Design the arm that joins one motor of a 650 g quadcopter to its body. Four go into each craft, 12,000 a year, and one spare has to fit any corner.

All distances run inboard from the motor axis. The motor is up to 28 mm across, with M2 screws on 12 to 16 mm, M3 on 16 to 19 mm, and a 7 mm shaft clip below. Two body plates grip the arm from 83 mm inwards and cover 26 mm of width. Their M3 screws pass at 89.5 mm, 7 mm either side of the centre line. A third M3 screw passes at 96.5 mm, 6.4 mm to the left or right, depending on the corner. A 37 mm leg hangs from an M3 screw at 29 mm.

Thrust is 11 N upwards. A landing puts 16 N up the leg, and a skid 20 N sideways at its foot. The tip should rise less than 2 mm at full thrust. A speed controller is tied on top.

Stiffness decides this part. Routed carbon-epoxy sheet of 50 GPa, 3 mm thick and 24 mm wide, would rise 11 × 83³ / (3 × 50,000 × 54) = 0.8 mm if solid. With its windows I estimate 1.2 mm, to be tested. The weave runs along the arm.

The windows leave a crossed truss, which saves mass and gives ties and motor leads a way through. The innermost one sets the stress: 13 mm of width remains 81 mm from the motor, so 11 × 81 / (13 × 3² / 6) = 46 MPa. A landing gives less, 16 × 52 N·mm. Added to a skid along the arm, 20 × 38.5 N·mm, it reaches about 82 MPa, still far below the sheet's 500.

The 28 mm pad matches the largest motor. M2 slots lie on the arm's axes and M3 slots on the diagonals, so the two patterns don't meet. A 7.5 mm hole clears the shaft clip.

For the third screw there is a hole on both sides, which makes the arm symmetric and fit for every corner.

CAD program (build123d, mm):

```python
"""Arm. x runs outward from the motor axis, so distances inboard are negative; the underside is at z = 0."""

from math import cos, radians, sin, sqrt
from build123d import *

ARM_T = 3
SCREW_HOLE = 3.2  # M3 clearance
LEAD_IN = 0.3  # at the upper mouths of the round screw holes
M2_SLOT, M3_SLOT = 2.1, 3.1
TIGHT_R = 0.8  # the smallest inside corner
WHEELBASE, DIAGONAL_ANGLE = 280, 39
MOTOR_X = WHEELBASE / 2 * cos(radians(DIAGONAL_ANGLE))
MOTOR_Y = WHEELBASE / 2 * sin(radians(DIAGONAL_ANGLE))
SWEEP = 25  # of each arm from the cross axis
POST_X = 24
POST_Y = 41.5
ARM_W, PAD_D, PAD_BLEND = 24, 28, 5
ROOT_END, ROOT_R = -101, 7
ROOT_SCREW_X, ROOT_SCREW_PITCH = -89.5, 14
LEG_X = -29
SHAFT_HOLE = 7.5
M2_MOTOR, M3_MOTOR = (12, 16), (16, 19)  # screw crosses of 18xx and 22xx motors
VENT_AT, VENT_L, VENT_W = 11, 5.2, 2.2
TRUSS_X = -48.8  # the middle of the cross
TRUSS_WINDOW = [(2.5, 2.7, 1.2), (25.5, 9, 0.9), (2.5, 9, 2.5)]  # corners are (x, y, radius); from the middle of the cross
ARM_WINDOWS = [  # halves, on the centre line
    [(-14.2, 6.3, TIGHT_R), (-23.5, 3.8, TIGHT_R)],
    [(-34.5, 2.7, TIGHT_R), (-44.2, 0, TIGHT_R)],
    [(-56.2, 0, TIGHT_R), (-67.7, 2.8, TIGHT_R)],
    [(-73.6, 3.7, TIGHT_R), (-81.8, 5.7, TIGHT_R)],
]
QUARTERS = [(1, -1), (-1, -1), (-1, 1), (1, 1)]
ARM_PLACES = [Location((sx * MOTOR_X, sy * MOTOR_Y), sy * (90 - sx * (90 - SWEEP))) for sx, sy in QUARTERS]
ROOT_POST_ON_ARM = (ARM_PLACES[-1].inverse() * Pos(POST_X, POST_Y)).position


def about_x(half):
    """Corners of a figure that is symmetric about the x axis."""
    return half + [(x, -y, r) for x, y, r in reversed(half) if y]


def rounded(corners):
    """A polygon with a radius of its own at each corner."""
    with BuildSketch() as figure:
        Polygon(*[(x, y) for x, y, _ in corners], align=None)
        for x, y, radius in corners:
            if radius:
                fillet(figure.vertices().sort_by_distance((x, y, 0))[0], radius)
    return figure.sketch


def screw_slots(pitches, width, diagonal, square=False):
    """Four radial slots for screws between two pitches, on a cross or at the corners of a square."""
    near, far = (p / 2 * (sqrt(2) if square else 1) for p in pitches)
    with BuildSketch() as slots:
        with PolarLocations((near + far) / 2, 4, 45 if diagonal else 0):
            SlotCenterToCenter(far - near, width)
    return slots.sketch


with BuildPart() as arm:
    with BuildSketch() as outline:
        add(rounded(about_x([(0, ARM_W / 2, 0), (ROOT_END, ARM_W / 2, ROOT_R)])))
        Circle(PAD_D / 2)
        fillet(outline.vertices().filter_by_position(Axis.X, -PAD_D / 2, -1), PAD_BLEND)
    extrude(amount=ARM_T, dir=(0, 0, 1))
    with BuildSketch():  # motor pad
        Circle(SHAFT_HOLE / 2)
        add(screw_slots(M2_MOTOR, M2_SLOT, diagonal=False))
        add(screw_slots(M3_MOTOR, M3_SLOT, diagonal=True))
        with PolarLocations(VENT_AT, 4):
            SlotOverall(VENT_L, VENT_W, rotation=90)
    extrude(amount=ARM_T, dir=(0, 0, 1), mode=Mode.SUBTRACT)
    with BuildSketch():  # truss
        with Locations((TRUSS_X, 0)):
            for sx, sy in QUARTERS:
                add(rounded([(sx * x, sy * y, r) for x, y, r in TRUSS_WINDOW]))
        for half in ARM_WINDOWS:
            add(rounded(about_x(half)))
    extrude(amount=ARM_T, dir=(0, 0, 1), mode=Mode.SUBTRACT)
    with Locations((0, 0, ARM_T)):
        with Locations((LEG_X, 0), *[(ROOT_SCREW_X, s * ROOT_SCREW_PITCH / 2) for s in (1, -1)]):
            CounterSinkHole(SCREW_HOLE / 2, SCREW_HOLE / 2 + LEAD_IN, counter_sink_angle=90)
        with Locations(*[(ROOT_POST_ON_ARM.X, s * ROOT_POST_ON_ARM.Y) for s in (1, -1)]):  # third screw, either hand
            CounterSinkHole(SCREW_HOLE / 2, SCREW_HOLE / 2 + LEAD_IN, counter_sink_angle=90)

result = arm.part
```
